The iron body of a milling machine's rotary table needs a plate that carries the maker's name and type.

- It goes on the side of a painted, cast drum. The drum's radius is 100.5 mm at the plate's mid-height, 47 mm above the body's back, and the side has 1.5 degrees of draft.
- At that height the drum has two radial holes, 2 mm across and 25 degrees apart, for drive pins with 3.5 mm heads.
- The free surface reaches 27 mm along the curve to either side of the middle, and from 16 to 68 mm above the back.
- It carries no load, but it must lie close, so that chips do not lodge behind it.
- Coolant runs over it daily.
- Yearly number: 1,500.

The plate has to follow a drum of 100.5 mm radius. Left flat, a plate 49 mm long would stand 24.6² / (2 × 100.5) = 3 mm off at its ends. It is therefore cut from 0.5 mm sheet and bent to the drum's radius over 28 degrees. Half-hard aluminium 1050-H14 takes that curve easily and does not rust in coolant.

The bend is a plain cylinder, though the drum is slightly conical. Tilted by the 1.5 degrees of draft, a plate 25 mm wide still fits within a few hundredths of a millimetre, so a conical blank is not needed.

Two 2.3 mm holes, 25 degrees apart, give the 2 mm pins 0.3 mm of play for the cast body's tolerance. The 3.5 mm heads still cover each hole's edge by 0.6 mm. The face is left plain for the lettering.

The part in FreeCAD (millimetres):

```python
"""Nameplate. Its z axis is the bend's, which on the drum leans 1.5 degrees from the drum's own; z = 0 is the plate's mid-height, 47 mm above the body's back."""

import FreeCAD as App
import Part
from FreeCAD import Vector
from math import radians, tan

DRAFT = 1.5
SEAT_Z = 68
PLATE_SPAN = 28
PLATE_PIN_ANGLE = 12.5
PLATE_Z = 47
PLATE_W = 25
PLATE_T = 0.5
PLATE_HOLE = 2.3
TABLE_D = 200
SLOPE = tan(radians(DRAFT))
PLATE_R = TABLE_D / 2 + (SEAT_Z - PLATE_Z) * SLOPE


def radial(r, angle, z):
    """A place on a cylinder, with its z pointing outward."""
    turn = App.Placement(Vector(0, 0, 0), App.Rotation(Vector(0, 0, 1), angle))
    return turn * App.Placement(Vector(r, 0, z), App.Rotation(Vector(0, 1, 0), 90))


def plate_holes():
    return [radial(PLATE_R + PLATE_T, side * PLATE_PIN_ANGLE, 0) for side in (-1, 1)]


profile = Part.Face(Part.makePolygon([
    Vector(PLATE_R, 0, -PLATE_W / 2),
    Vector(PLATE_R, 0, PLATE_W / 2),
    Vector(PLATE_R + PLATE_T, 0, PLATE_W / 2),
    Vector(PLATE_R + PLATE_T, 0, -PLATE_W / 2),
    Vector(PLATE_R, 0, -PLATE_W / 2),
]))
profile.rotate(Vector(0, 0, 0), Vector(0, 0, 1), -PLATE_SPAN / 2)
plate = profile.revolve(Vector(0, 0, 0), Vector(0, 0, 1), PLATE_SPAN)

hole = Part.makeCylinder(PLATE_HOLE / 2, 2, Vector(0, 0, -2))
for place in plate_holes():
    plate = plate.cut(hole.transformed(place.toMatrix()))

result = plate
Part.show(result)
```
